A wheel axle is located lengthways by one ball bearing, 32 across, whose outer ring lies flush with the face of its aluminium carrier, and a cover has to keep that ring in its seat against 800 N of side thrust from the tyres. Measured from the axle's centre, the ring's flat face runs from 26.9 to 32 in diameter with a seal inside it, an end washer 20 across turns with the axle just outside the bearing, the carrier's boss is 50 across, and three M3 threads lie on a 40 mm circle, 120 degrees apart. Ten are needed a year.

The cover should press on the outer ring and touch nothing that turns. Its 27 mm hole clears the seal and leaves 2.5 mm of the ring covered all round. The end washer turns inside the hole with 3.5 mm to spare.

At 48 across it stays within the carrier's boss and leaves 2.3 mm outside the screw holes. Three M3 screws share 800 N, 267 N each, and a plain 3 mm ring is stiff enough, because the screws stand only 4 mm outside the bearing's edge.

It is turned from 6061-T6 bar, bored and parted. The face that bears on the ring is turned first, in the same chucking as the bore, so it is flat. The three 3.4 mm holes are drilled in a jig.

CAD program (CadQuery, mm):

```python
"""Bearing cap."""

import cadquery as cq

CLEAR = {3: 3.4, 4: 4.5, 5: 5.5, 6: 6.6}  # ISO 273 medium
CAP_D, CAP_T, CAP_HOLE, CAP_PCD = 48, 3, 27, 40
CAP_SCREWS = 3

cap = (
    cq.Workplane("XY")
    .circle(CAP_D / 2)
    .circle(CAP_HOLE / 2)
    .polarArray(CAP_PCD / 2, 0, 360, CAP_SCREWS)
    .circle(CLEAR[3] / 2)
    .extrude(CAP_T)
)

result = cap
```
